The rotor core of a servomotor is built up from sheets to 70 mm, pressed on its shaft. It carries ten rows of magnets and closes their flux.

All sizes from the axis:
- Shaft: a knurled seat 24.06 mm across.
- Magnets: flat underneath, 11.8 mm wide and 3 thick in the middle, glued on. Their long lower edges are chamfered 0.3 mm, to clear rounded corners of up to 0.3 mm radius beside the flats. With 0.3 mm of binding tape over them, the rotor must measure 49 mm.
- The sheets are lined up on pins while they are pressed.

The magnets turn with the core, so its flux hardly changes. Torque peaks at 15 N m, with constant reversals up to 3,800 rpm, so low inertia helps. The magnets must sit evenly and must not creep sideways before the glue has cured. We expect to use 210,000 sheets a year.

Steady flux causes hardly any eddy loss, so electrical steel and thin gauge would be wasted here. Plain DC01 sheet, 1 mm thick, does the work, and a progressive die stamps it with every flat in the same place.

Working inward from 49 mm, less the tape and the magnets, the ten flats lie 21.2 mm from the axis. Between them stand ribs 0.8 mm high. Each flat is 12 mm wide, so a magnet has 0.1 mm a side and can't wander in wet glue.

The bore is 24 mm, 0.06 under the knurl, which bites in and carries the torque. Five 4 mm holes at radius 15.5 take the stacking pins and save some inertia. Each lies under the middle of a magnet row. There the flux enters and parts to both sides, so the iron can best spare the metal; 3.7 mm remains between hole and flat.

The model, in OpenSCAD:

```openscad
// Rotor lamination. One flat for each row of magnets, between ribs that locate it; the holes take the stacking pins and lower the inertia.

$fn = 96;

POLES = 10;
ROTOR_D = 49;
BAND_T = 0.3;
MAGNET_T = 3;
MAGNET_W = 11.8;
MAGNET_R = ROTOR_D / 2 - BAND_T;
CORE_FLAT = MAGNET_R - MAGNET_T;
CORE_BORE = 24;
CORE_CORNER_R = 0.3;
CORE_HOLE_D = 4;
CORE_HOLE_R = 15.5;
CORE_HOLES = 5;
CORE_RIB_H = 0.8;
MAGNET_PLAY = 0.1;
CORE_SHEET = 1;  // the rotor's iron carries a steady flux, so its sheets may be thick

function turned(point, angle) = [
    point.x * cos(angle) - point.y * sin(angle),
    point.x * sin(angle) + point.y * cos(angle)
];

CORE_CORNERS = [
    for (k = [0 : POLES - 1], corner = [[CORE_RIB_H, -1], [0, -1], [0, 1], [CORE_RIB_H, 1]])
        turned([CORE_FLAT + corner[0], corner[1] * (MAGNET_W / 2 + MAGNET_PLAY)], 360 / POLES * k)
];

// Rounds the inner and the outer corners alike
module rounded(r) {
    offset(r = r) offset(r = -2 * r) offset(delta = r) children();
}

module outline() {
    difference() {
        rounded(CORE_CORNER_R) polygon(CORE_CORNERS);
        circle(d = CORE_BORE);
        for (k = [0 : CORE_HOLES - 1])
            rotate(360 / CORE_HOLES * k) translate([CORE_HOLE_R, 0]) circle(d = CORE_HOLE_D);
    }
}

module lamination() {
    linear_extrude(height = CORE_SHEET) outline();
}

lamination();
```
